- Job: carries the toe hinge of an ankle exoskeleton, on the end of a stiff strut that crosses under the shoe.
- Datum: centre of the lug's seat on that strut; x to the toes, y across the foot, z up.
- Seat: flat, 21 mm long in x, with countersunk M3 clearance holes at x = ±5.5 through 5 mm of strut.
- Hinge axis: along y at z = 14.
- Moving neighbour: a 4 mm plate centred on y = 0, with an eye of 9 mm radius and a bush 4.2 mm long. It swings through 55°.
- Pin: shoulder screw, 4 mm shoulder 8 mm long, then M3 × 3.5. Its head is on the +y side.
- Load: the pin presses down with 310 N at peak and 440 N in a drive fault.
- The seat screws are undone at every shoe change.
- Dry room, beside carbon plate. 24 a year.

The pin presses the lug down onto its seat, so the lug works in compression and can be small. I mill it from 7075-T6 and anodise it, which keeps it from corroding against the carbon.

A slot 4.4 mm wide takes the 4.2 mm bush and leaves two cheeks of 3.6 mm. The +y cheek has a 4.02 mm bore for the shoulder. The other cheek is tapped M3. The 8 mm shoulder ends exactly at that cheek's inner face, so tightening the screw does not pinch the eye. In a fault the threaded cheek bears 220 N / (3 × 3.5 mm) = 21 MPa.

The slot's floor lies at 4.6 mm. That gives the seat screws 1.5 diameters of thread, as they are undone often, and leaves 0.4 mm under the swinging eye. The flanks run from the full 21 mm base up to a crown of 4 mm radius, so the side view is a triangle that follows the load down.

The part in build123d (millimetres):

```python
"""Toe lug."""

from build123d import *

TOE_Z = 24
TIGHT = 0.02
SOLE_STRUT_WIDTH = 21
SOLE_STRUT_T = 5
SOLE_STRUT_Z = 5
LUG_HALF, LUG_GAP, LUG_FLOOR, LUG_R = 5.8, 4.4, 4.6, 4  # the floor gives 1.5 d of thread to the lug screws, which are undone at each change of shoe
LUG_PIVOT = TOE_Z - SOLE_STRUT_Z - SOLE_STRUT_T
LUG_SCREW_X = 5.5
PIN_D = 4


def facing(point, way):
    """A place at point with its z along way."""
    return Location(Plane(origin=point, z_dir=way))


def hole(place, diameter, depth):
    """Sinks a flat-ended hole from place into the piece being built."""
    with Locations(place):
        Cylinder(diameter / 2, depth, align=(Align.CENTER, Align.CENTER, Align.MAX), mode=Mode.SUBTRACT)


def lug_profile():
    half = SOLE_STRUT_WIDTH / 2
    with BuildSketch() as profile:
        with BuildLine():
            crown = CenterArc((0, LUG_PIVOT), LUG_R, 0, 180, mode=Mode.PRIVATE)
            flanks = [PointArcTangentLine((way * half, 1), crown, side) for way, side in ((-1, Side.LEFT), (1, Side.RIGHT))]
            ThreePointArc(flanks[0] @ 1, crown @ 0.5, flanks[1] @ 1)
            Polyline((-half, 1), (-half, 0), (half, 0), (half, 1))
        make_face()
    return profile.face()


with BuildPart() as lug:
    extrude(Plane.XZ * lug_profile(), LUG_HALF, both=True)
    with Locations((0, 0, LUG_FLOOR)):
        Box(2 * SOLE_STRUT_WIDTH, LUG_GAP, 2 * LUG_PIVOT, align=(Align.CENTER, Align.CENTER, Align.MIN), mode=Mode.SUBTRACT)
    hole(facing((0, LUG_HALF, LUG_PIVOT), (0, 1, 0)), PIN_D + TIGHT, LUG_HALF)
    hole(facing((0, -LUG_HALF, LUG_PIVOT), (0, -1, 0)), 3, LUG_HALF)
    for x in (-LUG_SCREW_X, LUG_SCREW_X):
        hole(Pos(x, 0, LUG_FLOOR), 3, LUG_FLOOR)

result = lug.part
```
